This cap closes the front of a 32 mm air cylinder and guides its rod. Depths run inward from the cylinder block's front face.
- Seat: 33 mm mouth, 5 mm deep, then a 20° cone into the 32 mm bore.
- Held by a 1.2 mm circlip whose groove starts at 2.6. Closed for fitting, the ring leaves a 25 mm opening.
- Rod: 15.83 mm, sliding 25.4 mm. Its bought seal is a 5/8 x 13/16 x 1/8 inch U-cup with a 17.8 mm wiping lip in front.
- Rod bushing: 19.10 mm outside, 7 mm long, pressed in.
- Bore seal: O-ring 29 x 1.5.
- A urethane stop ring, 21.3 mm hole and 4 mm thick, sits at depth 10.2 and must stay put. The piston strikes it with 2.7 kN and squeezes it by 0.7 mm; metal must not touch.
- Air enters at 10 to 13.
- 10.3 bar, coolant mist. 1,500 a year.

Every surface is round about the rod, so I turn it from 6061-T6 bar and hard anodise it. The pilot, bushing seat and both seal grooves are cut in one chucking, which keeps the rod central in the bore.

A 31.96 mm pilot does the centring, only 0.04 under the bore. The flange's cone meets the seat, and its outer face stops 0.15 mm short of the circlip so that the ring can snap in. The O-ring groove is 29.6 mm across, squeezing the 1.5 mm cord to 1.2.

The pilot ends at 10.2, leaving nearly all of the air opening free. Beyond it a 22 mm spigot stretches the stop ring by 0.7 mm, and a 23 mm bead keeps it on. The spigot ends at 12.7; the piston stops at 14.2, so 0.8 mm remains after a full blow.

The nose is 24 mm, so the closed circlip passes over it. An 18.2 mm opening in it lets the wiping lip work.

CAD program (OpenSCAD, mm):

```openscad
// Gland.

$fn = 96;

EDGE = 0.3;  // broken edges
LEAD = 0.5;  // lead-in of seats and spigots
BORE = 32;  // H8, once it is hard anodised and polished
// the cone leads the O-ring into the bore, and stops the cap
SEAT_D = 33;
SEAT_DEPTH = 5;
SEAT_CONE = 20;
RING_AT = 2.6;
RING_T = 1.2;
GLAND_D = BORE - 0.04;
CAP_FLANGE_D = SEAT_D - 0.16;
CAP_END_PLAY = 0.15;
CAP_FACE = RING_AT + RING_T + CAP_END_PLAY;
CAP_SHOULDER = 10.2;
SQUEEZED = 1.2;
CAP_GROOVE_AT = 7;
CAP_GROOVE_W = 2;
CAP_GROOVE_D = BORE - 2 * SQUEEZED;
NOSE_D = 24;
NOSE_PROUD = 0.4;
GLAND_END = 12.7;
// the stop ring sits on the spigot, behind its bead
SPIGOT_D = 22;
SPIGOT_L = 1.6;
BEAD_D = 23;
ROD_HOLE_D = 16.2;
ROD_SEAL_OD = 20.6;
ROD_SEAL_AT = 0.8;
ROD_SEAL_SLOT = 3.6;
WIPER_HOLE_D = 18.2;
ROD_BUSH_OD = 19.05;
ROD_BUSH_L = 7;
eps = 0.01;

// The corner [diameter, depth] at which a cap seat's cone has that diameter.
function on_cone(d) = [d, SEAT_DEPTH + (SEAT_D - d) / 2 / tan(SEAT_CONE)];

// [diameter, z] corners of the flange, seat cone, pilot and neck.
function cap_outline(d, neck_d, end) = [
    [CAP_FLANGE_D - 2 * EDGE, CAP_FACE],
    [CAP_FLANGE_D, CAP_FACE + EDGE],
    on_cone(CAP_FLANGE_D),
    on_cone(d),
    [d, CAP_SHOULDER - EDGE],
    [d - 2 * EDGE, CAP_SHOULDER],
    [neck_d, CAP_SHOULDER],
    [neck_d, end - LEAD],
    [neck_d - 2 * LEAD, end]
];

// Half section from [diameter, z] corners.
module half_section(outline) {
    polygon([for (p = outline) [p[0] / 2, p[1]]]);
}

// Half section of a flat-bottomed hole with a chamfered mouth, from z = 0 downward.
module recess(d, depth, lead = EDGE) {
    half_section([[0, eps], [d + 2 * lead, eps], [d + 2 * lead, 0],
                  [d, -lead], [d, -depth], [0, -depth]]);
}

// Half section of a square groove about z.
module groove(root_d, outer_d, start, width) {
    translate([root_d / 2, start])
        square([(outer_d - root_d) / 2, width]);
}

rotate_extrude()
difference() {
    half_section(concat(
        [[0, -NOSE_PROUD], [NOSE_D - 2 * LEAD, -NOSE_PROUD],
         [NOSE_D, LEAD - NOSE_PROUD], [NOSE_D, CAP_FACE]],
        cap_outline(GLAND_D, BEAD_D, GLAND_END),
        [[0, GLAND_END]]
    ));

    groove(CAP_GROOVE_D, SEAT_D, CAP_GROOVE_AT, CAP_GROOVE_W);
    groove(SPIGOT_D, SEAT_D, CAP_SHOULDER, SPIGOT_L);

    // rod hole
    translate([-eps, -NOSE_PROUD - eps])
        square([ROD_HOLE_D / 2 + eps, GLAND_END + NOSE_PROUD + 2 * eps]);

    // rod seal
    translate([0, ROD_SEAL_AT])
        square([ROD_SEAL_OD / 2, ROD_SEAL_SLOT]);

    // wiper, open to the seal's slot
    translate([0, -NOSE_PROUD])
        mirror([0, 1])
            recess(WIPER_HOLE_D, NOSE_PROUD + ROD_SEAL_AT + eps);

    // rod bush
    translate([0, GLAND_END])
        recess(ROD_BUSH_OD, ROD_BUSH_L);
}
```
